Ten M8 screws hold the lid of a robot's sealed steel hull, and each needs a thread behind the hull's 4 mm side wall. The screw comes from outside through a 9 mm hole and reaches 11 mm past the wall's inner face. Each screw is tightened to about 12 kN, and a sideways water jet adds about 250 N across its axis and 200 N along it. The hull must stay watertight to IP65 even while a screw is out. Inside, 25 mm are free from the wall inward, and a rim lies 20 mm above the screw's axis. The wall is weldable mild steel and is powder coated later. 300 a year.

A thread in the 4 mm wall would hold only about three turns and would let water in along the screw. A blind boss welded to the inside solves both.

It is turned from S235 bar, 24 mm across and 22 long. The M8 thread is 14 deep, so the screw's 11 mm of engagement never reaches its end. The drill stops about 20 mm in and leaves 2 mm of closed steel.

The threaded end lies against the wall. Its 1 mm chamfer makes room for the root of a weld all round, which is the seal. Over 11 mm of thread, 12 kN shear the S235 at about 50 MPa, well below its yield. At 24 mm it clears the rim above by 8.

The model, in build123d:

```python
"""Deck boss. Blind and welded all round, so that a deck screw lets no water in. Its closed end is at z = 0, and the wall's inner face at z = 22"""

from build123d import *

CUT = Mode.SUBTRACT
DOWN = (0, 0, -1)
PITCH = {3: 0.5, 4: 0.7, 5: 0.8, 6: 1, 8: 1.25, 10: 1.5, 12: 1.75, 16: 2}  # ISO 261, coarse


def thread(d, mouths, way, length, pitch=None, male=False):
    """Threads that start at the mouths and run the given way."""
    return [{"male": male, "d": d, "pitch": pitch or PITCH[d], "from": list(p), "to": [a + length * w for a, w in zip(p, way)]} for p in mouths]


DECK_BOSS = (24, 22)
DECK_BOSS_TAPS = thread(8, [(0, 0, DECK_BOSS[1])], DOWN, 14)


def outline(corners, plane):
    """A sketch through corners (a, b), or (a, b, radius) where they are rounded."""
    with BuildSketch(plane) as sketch:
        with BuildLine():
            Polyline(*[p[:2] for p in corners], close=True)
        make_face()
        for a, b, radius in (p for p in corners if len(p) == 3 and p[2]):
            fillet(sketch.vertices().sort_by_distance((a, b, 0))[0], radius)
    return sketch.sketch


def turned(profile, plane=Plane.XY, mode=Mode.ADD, arc=360):
    """A profile of corners (diameter, z) revolved about a plane's normal; a part of a turn lies evenly about its X."""
    plane = plane if arc == 360 else Plane(plane.location * Rot(0, 0, -arc / 2))
    section = Plane(plane.origin, x_dir=plane.x_dir, z_dir=-plane.y_dir)
    revolve(outline([(p[0] / 2, *p[1:]) for p in profile], section), Axis(plane.origin, plane.z_dir), arc, mode=mode)


def tap(threads, blind=False):
    """Tapped holes; a blind one is drilled three pitches deeper and ends in the drill's point."""
    for t in threads:
        way = Vector(t["to"]) - Vector(t["from"])
        core, drilled = round(t["d"] - t["pitch"], 1), way.length + 3 * t["pitch"]
        floor = [(core, way.length), (core, drilled), (0, drilled + 0.3 * core)] if blind else [(0, way.length)]
        turned([(0, 0), (t["d"], 0), (t["d"], way.length), *floor], Plane(t["from"], z_dir=way), CUT)


d, length = DECK_BOSS
with BuildPart() as boss:
    turned([(0, 0), (d, 0), (d, length - 1), (d - 2, length), (0, length)])
    tap(DECK_BOSS_TAPS, blind=True)

result = boss.part
```
